In a small conveyor kit the gearmotor rests on this part, which sits on top of a pedestal. A clamp over the gearbox is screwed down into it.

- Datum: the middle of the pedestal's top, x along the gearbox toward its output, y toward the belt.
- The pedestal's top is 14 mm along x and about 21 mm along y, with pilot holes for 2 mm screws at (0, ±5).
- The clamp's 2 mm screws come down at (-2.5, 12.5) and (2.5, -12.5).
- The gearbox has a flat underside, 18.6 mm wide, from x = -10.6 to 23.4. Nothing may stand up under it.
- The gearmotor weighs 30 g, with its centre of mass near x = -9. The drive adds a twist of up to 0.08 N·m about y.
- The belt's edge runs at y = 16.5.
- 50,000 are needed a year.

The clamp's screws stand 25 mm apart and the pedestal's top is only 21 mm wide, so this part has to bridge outward. I make it a flat cross, 2.5 mm thick, which gives the screws a full wall to cut their thread in.

The spine across the gearbox is 10 mm wide and would end at x = -5. The gearmotor's weight acts near -9 and would tip over that edge, so arms reach to ±12.5 mm. On the belt side the spine stops at 14.8 mm, 1.7 mm short of the belt.

The two screws into the pedestal are countersunk, which leaves the gearbox a flat seat. ABS, moulded in a plain two-plate mould and parted at the underside, is enough for this. The arms and the near end have some spare pilot holes, and there is a 3 mm eye near that end.

The model, in CadQuery:

```python
"""Saddle."""

import cadquery as cq

DRAFT = 1
SCREW_D, PILOT_D, CLEAR_D = 2, 1.6, 2.2
GRID = 5
PLATE_R = 1
BRACKET_SPAN = 5 * GRID
BRACKET_FEET = 29.6
SADDLE_NEAR, SADDLE_ARMS, SADDLE_W, SADDLE_T = 19.5, 25, 10, 2.5
SADDLE_EYE_D, SADDLE_EYE_Y, SADDLE_HOLE_Y = 3, 15.2, 17.5

outline = (
    cq.Sketch()
    .push([(0, (BRACKET_FEET / 2 - SADDLE_NEAR) / 2)])  # the far arm ends with the clamp, clear of the belt
    .rect(SADDLE_W, SADDLE_NEAR + BRACKET_FEET / 2)
    .reset()
    .rect(SADDLE_ARMS, SADDLE_W)
    .clean()
    .reset()
    .vertices()
    .fillet(PLATE_R)
    .reset()
)

saddle = (
    cq.Workplane("XY")
    .placeSketch(outline)
    .extrude(SADDLE_T, taper=DRAFT)
    .faces(">Z")
    .workplane(origin=(0, 0, 0))
    .pushPoints(
        [
            (x, y)
            for y in (-SADDLE_HOLE_Y, -BRACKET_SPAN / 2, BRACKET_SPAN / 2)
            for x in (-GRID / 2, GRID / 2)
        ]
    )
    .hole(PILOT_D)
    .pushPoints([(0, -SADDLE_EYE_Y)])
    .hole(SADDLE_EYE_D)
    .pushPoints(
        [
            (x, y)
            for x in (-(SADDLE_ARMS - GRID) / 2, (SADDLE_ARMS - GRID) / 2)
            for y in (-GRID / 2, GRID / 2)
        ]
    )
    .hole(PILOT_D)
    .pushPoints([(0, -GRID), (0, GRID)])
    .cskHole(CLEAR_D, 2 * SCREW_D, 90)
)

result = saddle
```
